- Job: keep a screwed plug body shut until someone draws this piece back with a 3 mm screwdriver. It must lock by itself and stay in the housing when the body is open.
- Datum: the joint plane. Depths run into the housing.
- Track: 3.2 x 12 mm at the joint, 13.8 mm deep, narrowing by 0.3 mm.
- Front flange: slides across the joint plane as it turns, coming from one side. Its pocket is 3.4 x 6.8 mm and 2 mm deep.
- Driver window in the broad side: 3.4 mm wide, from 3.3 to 7 mm deep.
- Openings at both edges of the track, from 9 to 13.8 mm deep, reach 6.8 mm from its centre line.
- Spring: 2.5 mm across, far end at 14.8 mm, 8.3 mm long when locked; 1.9 to 3.5 N.
- Load: 5 N m of opening twist at 38 mm radius, or 132 N sideways.
- Outdoors; 200,000 a year.

This piece has to slide, snap in and resist a sideways push. Acetal does all three and moulds flat in a two-plate tool, as every feature lies in one outline 2.6 mm thick.

The bolt is 6 mm wide and enters the pocket by 1.8 mm. The 132 N bears on 2.6 x 1.8 mm, or 28 MPa. One corner has a 1 mm lead-in toward the arriving flange; the other stays square to hold.

The body is 11.5 mm long in a 13.8 mm track. That gives 2.3 mm of stroke and takes the bolt 0.5 mm below the joint. A 3.2 x 1.2 mm slot takes the screwdriver.

Two legs, 1.5 mm thick, carry 0.8 mm barbs that spring out into the side openings. Going in, each leg bends 0.6 mm over 7.1 mm: 3 x 1.5 x 0.6 / (2 x 7.1²) = 2.7% strain. A fork with a 2.7 mm gap guides the spring.

The model, in CadQuery:

```python
"""Locking slide. A bolt with a lead-in, a screwdriver slot, a fork for its spring and two barbed legs that keep it in the housing."""

import cadquery as cq

PLAY = 0.2
SLIDE_T = 2.6
SLIDE_W = 11.4
SLIDE_L = 11.5
SLIDE_STROKE = 2.3
BOLT_W = 6
BOLT_L = 1.8
BOLT_LEAD = 1
SLOT_W, SLOT_L, SLOT_Z = 3.2, 1.2, -4  # for a 3 mm screwdriver
LEG_T, LEG_ROOT_Z, BARB_Z, BARB_H = 1.5, -2.2, -9.3, 0.8
SPRING_D = 2.5
SPRING_L = 8.3
SPRING_SEAT = 1
TRACK_L = SLIDE_L + SLIDE_STROKE
SPRING_Z = -TRACK_L - SPRING_SEAT


def outline(points, thickness):
    """A plate through (y, z) corners; a third number rounds that corner."""
    plate = cq.Workplane("YZ").polyline([p[:2] for p in points]).close().extrude(thickness)
    for u, v, radius in (p for p in points if len(p) == 3):
        plate = plate.edges(cq.selectors.NearestToPointSelector((thickness / 2, u, v))).fillet(radius)
    return plate


y, fork_y, seat_z = SLIDE_W / 2, (SPRING_D + PLAY) / 2, SPRING_Z + SPRING_L
half = [(BOLT_W / 2, BOLT_L), (BOLT_W / 2, 0), (y, 0, 0.2), (y, BARB_Z), (y + BARB_H, BARB_Z), (y + BARB_H, BARB_Z - 0.4),
        (y, 0.3 - SLIDE_L), (y - LEG_T, 0.3 - SLIDE_L), (y - LEG_T, LEG_ROOT_Z, 0.5), (BOLT_W / 2, LEG_ROOT_Z, 0.5),
        (BOLT_W / 2, -SLIDE_L), (fork_y, -SLIDE_L, 0.6), (fork_y, seat_z)]
slide = outline(half + [(-p[0], *p[1:]) for p in reversed(half)], SLIDE_T)
slide = slide.edges(cq.selectors.NearestToPointSelector((SLIDE_T / 2, BOLT_W / 2, BOLT_L))).chamfer(BOLT_LEAD)
slide = slide.cut(cq.Workplane("YZ").center(0, SLOT_Z).rect(SLOT_W, SLOT_L).extrude(SLIDE_T))

result = slide
```
